At the root of a crane rail, a pair of ears joins the rail's end plate to a 20 mm thick lug on the slewing post by one M16 bolt. With the bolt's axis as datum, the end plate's face is 28 mm to one side and reaches from 78 mm below to 106 mm above, the post's face is 35 mm to the other side, and each ear's inner face stands 10.5 mm from the lug's middle. The pair carries 12.5 kN of thrust toward the post, up to 1.5 kN downward, and 0.6 kNm about the vertical when the swinging jib meets its end stop. Indoors; 120 ears a year.

Sideways stopping loads this part more than the rail's steady thrust does. With 10 mm ears the mid-planes are 31 mm apart, so 0.6 kNm becomes a pair of forces of about 19 kN. One ear then sees up to 26 kN: on a 16 mm bolt through 10 mm that is some 160 MPa in bearing, below the yield of S355.

The opposite ear can be pulled away from the post, so that its nose bears on the bolt. The nose has 15.7 mm of metal beyond the hole, and still leaves 11 mm to the post.

The ear widens from 48 mm at the nose to 136 mm at the end plate, which lengthens the weld where the load enters. The outline and the 16.5 mm hole are laser-cut in one pass. Ears are tumbled, and zinc-plated only after welding.

CAD program (FreeCAD, mm):

```python
"""Shoe ear."""

import FreeCAD as App
import Part
from FreeCAD import Vector

CLEAR = {3: 3.4, 4: 4.5, 5: 5.5, 6: 6.6, 8: 9, 16: 16.5, 20: 22}
RAIL_X = 135
SHOE_T = 12
SHOE_EAR_T = 10
ROOT_PIN_X = 95


def plate(points, thickness, *drilled):
    """A flat piece on z = 0, with (diameter, spots) for each size of hole.

    A closed outline; a third number rounds that corner.
    """
    corners = [Vector(p[0], p[1], 0) for p in points]
    outline = Part.makePolygon(corners + corners[:1])
    piece = Part.Face(outline).extrude(Vector(0, 0, thickness))
    for x, y, radius in (p for p in points if len(p) == 3):
        middle = Vector(x, y, thickness / 2)
        corner = [e for e in piece.Edges if e.CenterOfMass.distanceToPoint(middle) < 0.01]
        piece = piece.makeFillet(radius, corner)
    for diameter, spots in drilled:
        for x, y in spots:
            piece = piece.cut(Part.makeCylinder(diameter / 2, thickness, Vector(x, y, 0)))
    return piece


back = RAIL_X - SHOE_T - ROOT_PIN_X

result = plate([(back, -68), (back, 68), (14, 68, 6), (-24, 24, 10), (-24, -24, 10), (14, -68, 6)], SHOE_EAR_T, (CLEAR[16], [(0, 0)]))
Part.show(result)
```
